- Non-return valve at the outlet of one pump cylinder. It opens and shuts 940 times a minute.
- Datum: the face of its seat, the flow's direction positive.
- Seat: stainless, flat, Ø14 mm inside and Ø17 mm outside.
- A cage guides the piece in a Ø18.2 mm bore. The cage's stop, a ring from Ø13.6 to Ø18.2 mm, lies at 5.5 mm; the piece should lift 3.5 mm.
- A spring, 11 mm inside and 13 mm outside, pushes it shut and must stay centred on it. The spring's far end rests at 14 mm.
- When shut it holds 69 bar from the outlet side, with nearly nothing below.
- Clean water up to 60 °C.
- Three per pump, 9,000 a year.

The stop at 5.5 mm and a lift of 3.5 mm leave 2 mm for the disc, so the question is whether 2 mm is enough. As a plate resting on the 14 mm edge it sees 1.24 × 6.9 MPa × (7/2)² = 105 MPa, about half the yield of 304 stainless. The boss in the middle lowers that further.

The disc is 18 mm across. It covers the whole seat and has 0.1 mm all round in the cage, so it can't miss the seat. The bore doesn't keep it from tilting, since the disc measures only 18.1 mm from corner to corner; the stop does, at about 12°.

On its back stands a boss, 10.5 mm across and 2 mm high, that centres the spring.

I turn it from bar and lap the front face, because metal seals on metal here. That face is plain and flat, so lapping needs no special holder.

The part in CadQuery (millimetres):

```python
"""Discharge valve."""

import cadquery as cq

VALVE_D = 18
VALVE_T = 2
SPRING_D = 13
SPRING_WIRE = 1

spigot = SPRING_D - 2 * SPRING_WIRE - 0.5
valve = (
    cq.Workplane("XY")
    .circle(VALVE_D / 2)
    .extrude(VALVE_T)
    .faces(">Z")
    .workplane()
    .circle(spigot / 2)
    .extrude(VALVE_T)
    .faces(">Z")
    .edges()
    .chamfer(0.5)
)

result = valve
```
